The tug needs a lower guard round its nose, back to the drive wheels, to take kicks and trolley bumps indoors. Measure in mm from the floor under the middle of the drive axle, x across, y astern.

- Tyres: 300 in diameter, centred 150 high, outer faces at x = ±265.
- A scanner looks out under the nose through the band from 41 to 58 high. Keep it clear.
- The upper shell ends 172 high round the nose, at x = ±255 and y = −267, and climbs over the wheels to 340.
- The rear guard begins at y = 16.5.
- Separate brackets will join the guard to M6 threads at x = ±98, y = −254 (ledge 140 high) and x = ±237, y = 2 (deck 318.5 high).

It must slide off forward with the wheels on. We need 150 a year.

A large, open shape that gets kicked, at 150 a year, suits vacuum forming: 8 mm ABS sheet, drawn into a hollow tool and routed, for walls of about 3 mm. Formed in pairs, tail to tail, each guard stretches about 0.15 m² of sheet to 0.36 m², which leaves 8 × 0.15 / 0.36 = 3.3 mm on average. The shoulder lies deepest in the tool and comes out thinnest, so measure it on the first parts. The walls lean in by 1° toward the top, so the part leaves the tool downward.

The lower edge is 61 high, 3 mm above the scanner's band. The top runs at 171 round the nose and sweeps up to 338 over the wheels, below the shell's edge. There a 13 mm shoulder turns the wall inward, which stiffens the edge and leaves 1 mm to the shell in plan.

The wheel arch has a radius of 172 and clears the tyre by at least 10 mm in side view. Only a strip is left above the wheel, so the guard slides off forward. It ends at y = 15.5, 1 mm from the rear guard. A band round the nose stands 1.5 mm out up to a height of 148. Being low on the wall, it doesn't lock the part in the tool.

CAD program (build123d, mm):

```python
"""Front skirt."""

import functools
import math
from build123d import *

WALL = 3  # formed covers
SEAM = 1  # gap between neighbouring covers
SKIRT_BOTTOM, SKIRT_NOSE_TOP, SKIRT_TOP = 61, 171, 339
SKIRT_HALF, SKIRT_NOSE, SKIRT_CORNER = 269, -281, 128
SKIRT_WAIST, WAIST_R = 300, 50  # where the sides turn in toward the tail
SKIRT_TAIL, TAIL_CORNER, TAIL_TAPER = 525, 100, 21
SKIRT_DRAFT, SKIRT_SHOULDER, SKIRT_RIM = 1, 13, 13
FENDER_Y, FENDER_R, FENDER_FOOT_R = -10, 213, 36  # the rim's arc over the wheel
ARCH_Y, ARCH_Z, ARCH_R = 8, 142, 172
BAND_Z, BAND, BAND_SLOPE = 148, 1.5, 20  # the bumper band round the nose: its upper edge, how far it stands out, and the slope of its step
HITCH_WINDOW, HITCH_WINDOW_Z, HITCH_WINDOW_R = (188, 170), 234, 8
ROOF_Z = 785
SEAM_Y = 16  # middle of the gap between the front and rear guards


def tan(degrees):
    return math.tan(math.radians(degrees))


def sin(degrees):
    return math.sin(math.radians(degrees))


def cos(degrees):
    return math.cos(math.radians(degrees))


def mirrored(half):
    """A whole outline from its +x half."""
    return [*half, *[(-x, y) for x, y in half[::-1] if x]]


FENDER_Z = SKIRT_TOP - FENDER_R
FENDER_FOOT_Y = FENDER_Y - math.sqrt((FENDER_R + FENDER_FOOT_R) ** 2 - (SKIRT_NOSE_TOP + FENDER_FOOT_R - FENDER_Z) ** 2)


def skirt_plan(inset):
    tail_half = SKIRT_HALF - (SKIRT_TAIL - SKIRT_WAIST) * tan(TAIL_TAPER)
    side = [(SKIRT_HALF, SKIRT_NOSE), (SKIRT_HALF, SKIRT_WAIST), (tail_half, SKIRT_TAIL)]
    with BuildSketch() as plan:
        Polygon(*mirrored(side), align=None)
        for y, radius in ((SKIRT_NOSE, SKIRT_CORNER), (SKIRT_WAIST, WAIST_R), (SKIRT_TAIL, TAIL_CORNER)):
            fillet([v for v in plan.vertices() if abs(v.Y - y) < 0.01], radius)
        if inset:
            offset(amount=-inset)
    return plan.sketch


@functools.cache
def skirt_body(inset, below=0):
    """The skirt as a closed tub: low at the nose, rising over the wheels."""
    nose, top = SKIRT_NOSE_TOP - inset, SKIRT_TOP - inset
    foot, crown = Vector(FENDER_FOOT_Y, SKIRT_NOSE_TOP + FENDER_FOOT_R), Vector(FENDER_Y, FENDER_Z)
    turn = crown + (foot - crown).normalized() * (FENDER_R - inset)
    with BuildPart() as tub:
        plan = Plane.XY.offset(SKIRT_BOTTOM - below) * skirt_plan(inset - below * tan(SKIRT_DRAFT))
        extrude(plan, amount=SKIRT_TOP, dir=(0, 0, 1), taper=SKIRT_DRAFT)
        with BuildSketch(Plane.YZ):
            with BuildLine():
                Polyline((FENDER_Y, top), (2 * SKIRT_TAIL, top), (2 * SKIRT_TAIL, 0), (2 * SKIRT_NOSE, 0), (2 * SKIRT_NOSE, nose), (FENDER_FOOT_Y, nose))
                TangentArc((FENDER_FOOT_Y, nose), turn, tangent=(1, 0))
                TangentArc((FENDER_Y, top), turn, tangent=(-1, 0))
            make_face()
        extrude(amount=2 * SKIRT_HALF, both=True, mode=Mode.INTERSECT)
        roof = [f for f in tub.faces() if f.normal_at().Z > 0.1]
        fillet([e for f in roof for e in f.edges() if sum(e in g.edges() for g in roof) == 1], SKIRT_SHOULDER - inset)
        add(bumper_band(inset, below))
    return tub.part


def bumper_band(inset, below):
    """It runs round the nose, and ends inside the arches."""
    with BuildPart() as band:
        plan = Plane.XY.offset(SKIRT_BOTTOM - below) * skirt_plan(inset - BAND - below * tan(SKIRT_DRAFT))
        extrude(plan, amount=BAND_Z - inset * tan(BAND_SLOPE / 2) - SKIRT_BOTTOM + below, dir=(0, 0, 1), taper=SKIRT_DRAFT)
        extrude(band.faces().sort_by(Axis.Z)[-1], amount=2 * BAND / tan(BAND_SLOPE), taper=BAND_SLOPE)
        split(bisect_by=Plane((0, ARCH_Y - ARCH_R / 2, BAND_Z), z_dir=(0, -cos(20), -sin(20))))
    return band.part


def arch_outline():
    with BuildSketch() as arch:
        with BuildLine():
            CenterArc((ARCH_Y, ARCH_Z), ARCH_R, 0, 180)
            Polyline(*[(ARCH_Y + s * ARCH_R, z) for s, z in ((-1, ARCH_Z), (-1, SKIRT_BOTTOM - 12), (1, SKIRT_BOTTOM - 12), (1, ARCH_Z))])
        make_face()
    return arch.sketch


def hitch_window():
    with BuildSketch() as window:
        with Locations((0, HITCH_WINDOW_Z)):
            RectangleRounded(*HITCH_WINDOW, HITCH_WINDOW_R)
    return window.sketch


@functools.cache
def skirt_shell():
    with BuildPart() as skirt:
        add(skirt_body(0))
        add(skirt_body(WALL, 10), mode=Mode.SUBTRACT)
        extrude(skirt_plan(SKIRT_RIM), amount=ROOF_Z, dir=(0, 0, 1), mode=Mode.SUBTRACT)
        extrude(Plane.YZ * arch_outline(), amount=SKIRT_HALF + 2 * BAND, both=True, mode=Mode.SUBTRACT)
        extrude(Plane.XZ.offset(-SKIRT_TAIL) * hitch_window(), amount=12, mode=Mode.SUBTRACT)
    return skirt.part


way = -1

with BuildPart() as half:
    add(skirt_shell())
    split(bisect_by=Plane((0, SEAM_Y + way * SEAM / 2, 0), z_dir=(0, way, 0)))

result = half.part
```
